This is the wheel that the motor drives in a small servo; it is the fastest gear after the motor's own pinion.
- Motor pinion: brass, 9 teeth, module 0.3, 20 degrees, profile shift +0.45, centres 8.87 mm apart. Ratio 50:9.
- It is fixed to a hardened steel pinion of 13 teeth, module 0.3, profile shift +0.5, whose teeth are turned down to 4.2 mm across for 1 mm of height.
- Measured from the wheel's underside, the next wheel turns above it at 1.35 mm.
- A shaft 6.8 mm across stands 11.27 mm from its axis.
- It carries 0.075 N m at worst, 11 N at the teeth.
- 2,360 rpm, greased, reversing often.
- Yearly need: 50,000.

Eleven newtons is little for a gear. On a 1 mm face at module 0.3, with a form factor of about 0.3, the tooth root sees 11/(1 x 0.3 x 0.3) ≈ 120 MPa. 7075-T6 aluminium yields at several times that. It weighs about a third of steel, which helps a wheel that has to reverse often at this speed, and it needs no hardening.

The 1 mm thickness matches the seat on the pinion and leaves 0.35 mm under the next wheel. Fifty teeth with a profile shift of −0.45 make it 15.33 mm across, so it passes the neighbouring shaft with 0.2 mm to spare.

It is a plain disc, broached and hobbed. The hole follows the flanks of the pinion's turned-down teeth, and its flats are 0.04 mm tight on their tips. In so thin a wheel a smooth press fit could slip, while the tooth shapes carry the torque directly. A countersink on one face starts the pinion straight.

The part in CadQuery (millimetres):

```python
"""First wheel."""

import math
import cadquery as cq

LEAD_IN = 0.3


class Teeth:
    def __init__(self, module, count, shift, backlash=0.02, angle=20):
        self.module = module
        self.count = count
        self.shift = shift
        self.backlash = backlash
        self.angle = angle


WHEEL_1 = Teeth(0.3, 50, -0.45, 0.06)
PINION_1 = Teeth(0.3, 13, 0.5)
WHEEL_1_FACE = 1
SEAT_TIGHT = 0.04
FILM = 0.05


def pitch_d(gear):
    return gear.module * gear.count


def tip_d(gear):
    return pitch_d(gear) + 2 * gear.module * (1 + gear.shift)


def root_d(gear):
    return pitch_d(gear) - 2 * gear.module * (1.25 - gear.shift)


def seat_d(pinion):
    """The pinion's teeth are turned down to this where they enter the wheel."""
    return round(pitch_d(pinion) + 2 * pinion.module * pinion.shift, 1)


def polar(radius, angle):
    return radius * math.cos(angle), radius * math.sin(angle)


def half_tooth(gear, radius):
    """Half the angle that an involute tooth takes at this radius."""
    pressure = math.radians(gear.angle)
    thickness = gear.module * (math.pi / 2 + 2 * gear.shift * math.tan(pressure)) - gear.backlash
    roll = math.acos(min(pitch_d(gear) / 2 * math.cos(pressure) / radius, 1))
    return thickness / pitch_d(gear) + math.tan(pressure) - pressure - math.tan(roll) + roll


def tooth_gaps(gear, face):
    """What the hob takes from the blank; a tooth stays on +x."""
    middle, top = math.pi / gear.count, tip_d(gear) / 2 + 0.05 * gear.module
    root = root_d(gear) / 2
    start = pitch_d(gear) / 2 * math.cos(math.radians(gear.angle))
    radii = [start + (top - start) * (k / 5) ** 1.5 for k in range(6)]
    lower, upper = [[polar(r, side * (middle - half_tooth(gear, r))) for r in radii] for side in (-1, 1)]
    foot = middle - half_tooth(gear, root)
    gap = (
        cq.Workplane("XY")
        .moveTo(*polar(root, -foot))
        .lineTo(*lower[0])
        .spline(lower[1:], includeCurrent=True)
        .lineTo(top + gear.module, 0)
        .lineTo(*upper[-1])
        .spline(upper[-2::-1], includeCurrent=True)
        .lineTo(*polar(root, foot))
        .close()
        .extrude(face)
        .val()
    )
    return (
        cq.Workplane("XY")
        .polarArray(0, math.degrees(middle), 360, gear.count)
        .eachpoint(lambda loc: gap.moved(loc))
    )


def toothed_hole(pinion):
    """Corners of the broached hole for a pinion's turned-down teeth: it follows their flanks, and its flats grip their tips."""
    flat = (seat_d(pinion) - SEAT_TIGHT) / 2
    outer, inner = flat / math.cos(half_tooth(pinion, flat)), root_d(pinion) / 2 + 0.35 * pinion.module
    radii = [inner + (outer - inner) * k / 5 for k in range(6)]
    steps = [(r, -1) for r in radii] + [(r, 1) for r in reversed(radii)]
    return [polar(r, 2 * math.pi * k / pinion.count + side * half_tooth(pinion, r)) for k in range(pinion.count) for r, side in steps]


def sink_d(on_pinion):
    """The lead-in of a toothed hole starts just outside its corners."""
    return seat_d(on_pinion) + 2 * FILM


def pinion_seat(on_pinion, top):
    """What is taken from a wheel for its pinion: the toothed hole, and its lead-in in the face at top."""
    lead_in = cq.Solid.makeCone(
        sink_d(on_pinion) / 2 - 2 * LEAD_IN,
        sink_d(on_pinion) / 2,
        2 * LEAD_IN,
        pnt=cq.Vector(0, 0, top - 2 * LEAD_IN),
    )
    return (
        cq.Workplane("XY")
        .polyline(toothed_hole(on_pinion))
        .close()
        .extrude(top)
        .union(cq.Workplane(obj=lead_in))
    )


gear = WHEEL_1
face = WHEEL_1_FACE
on_pinion = PINION_1

result = (
    cq.Workplane("XY")
    .circle(tip_d(gear) / 2)
    .extrude(face)
    .cut(tooth_gaps(gear, face))
    .cut(pinion_seat(on_pinion, face))
)
```
